A laboratory shaker's table is one folded sheet, 440 mm square, whose four corners are left open. Each needs a piece that closes the gap and covers the sheet's edges.
- Datum: on the top face, 212.78 mm from both of the table's centrelines. Both skirts end here, leaving a gap 7.22 mm square.
- The sheet is 3.42 mm thick. Its bends have an inside radius of 3.8 mm and an outside radius of 7.22 mm. The skirts reach 24 mm below the top face.
- Flask racks stand on the whole top face, so nothing may rise above it.
- The table circles with an acceleration of 14.8 m/s², for days.
- Hands and cloths pass over the corner. It meets spills, soapy water and 70% ethanol, at 5 to 50 °C.
- Four a table, 4,000 a year.

At 4,000 a year a small ABS moulding suits this shape, and as the table's four corners are alike, one cavity serves them all.

The outside is a quarter round of 7.22 mm radius at the foot, like the sheet's bends, with a dome above. The dome stops 0.2 mm below the table's face, so a rack rests on metal and not on the corner.

Two wings, 1.5 mm thick, reach 10.2 mm behind the skirts and are glued there. They end 16.8 mm up, where the sheet's bend begins. That gives 2 × 10.2 × 16.8 = 343 mm² for the glue. The piece weighs under 2 g, so the motion pulls with less than 0.002 × 14.8 = 0.03 N; knocks matter more.

It is hollow from below. The outer wall is 1.6 mm and the walls at the skirts' ends are 1.4 mm, so they cool alike. The round part of the hollow rises into the dome, between the same end walls, with a ball end of 5.45 mm radius centred 7.22 mm below the datum; that leaves 7.02 − 5.45 = 1.57 mm. A flat end 7 mm below the table's face would leave a lump about 4 mm thick, which cools last and sinks where it shows. Draft on the faces lets it leave the mould along its height.

The model, in FreeCAD:

```python
"""Table corner. Fills a corner of the table; two wings lie behind the skirts."""

import math

import FreeCAD as App
import Part
from FreeCAD import Vector

SKIRT = 24
TABLE_T = 3.42
TABLE_R = 3.8
DRAFT = 1


def inset(height):
    return height * math.tan(math.radians(DRAFT / 2))


def square(low, high, z, radius=0):
    """Square wire from (low, low) to (high, high), with rounded corners if radius is set."""
    if radius == 0:
        return Part.makePolygon([
            Vector(low, low, z), Vector(high, low, z),
            Vector(high, high, z), Vector(low, high, z), Vector(low, low, z),
        ])
    a, b = low + radius, high - radius
    arcs = [
        Part.makeCircle(radius, Vector(x, y, z), Vector(0, 0, 1), angle, angle + 90)
        for x, y, angle in ((b, b, 0), (a, b, 90), (a, a, 180), (b, a, 270))
    ]
    edges = []
    for i, arc in enumerate(arcs):
        following = arcs[(i + 1) % 4]
        edges += [arc, Part.makeLine(arc.Vertexes[-1].Point, following.Vertexes[0].Point)]
    return Part.Wire(edges)


def drafted_block(low, high, height, radius=0):
    """Square block that stands on the lower end of the skirt and narrows upwards."""
    d = inset(height)
    bottom = square(low, high, -SKIRT, radius)
    top = square(low + d, high - d, height - SKIRT, radius - d if radius else 0)
    return Part.makeLoft([bottom, top], True, True)


def corner_room():
    room = drafted_block(2.3 - 30, 2.3, SKIRT - 4, 2)
    height = SKIRT - TABLE_R - TABLE_T  # up to the dome's centre
    end = 5.6 - inset(height)
    cone = Part.makeCone(5.6, end, height, Vector(0, 0, -SKIRT))
    ball = Part.makeSphere(end, Vector(0, 0, height - SKIRT), Vector(0, 0, 1), 0, 90)  # follows the dome
    sector = cone.fuse(ball).common(drafted_block(1.4, 1.4 + 10, SKIRT))
    return room.fuse(sector).removeSplitter()


r, straight = TABLE_R + TABLE_T, SKIRT - TABLE_R - TABLE_T

top = Vector(0, 0, -0.2)
shoulder = Vector(r - 0.2, 0, -r)
middle = Vector((r - 0.2) * math.sqrt(0.5), 0, -r + (r - 0.2) * math.sqrt(0.5))
outline = Part.makePolygon([top, Vector(0, 0, -SKIRT), Vector(r, 0, -SKIRT), shoulder])
dome = Part.Arc(shoulder, middle, top).toShape()
profile = Part.Face(Part.Wire(outline.Edges + [dome]))

corner = profile.revolve(Vector(0, 0, 0), Vector(0, 0, 1), 90)
corner = corner.common(drafted_block(0, 20, SKIRT))
wings = drafted_block(TABLE_R - 14, TABLE_R, straight)  # wings
corner = corner.fuse(wings).removeSplitter()
corner = corner.cut(corner_room()).removeSplitter()

result = corner
Part.show(result)
```
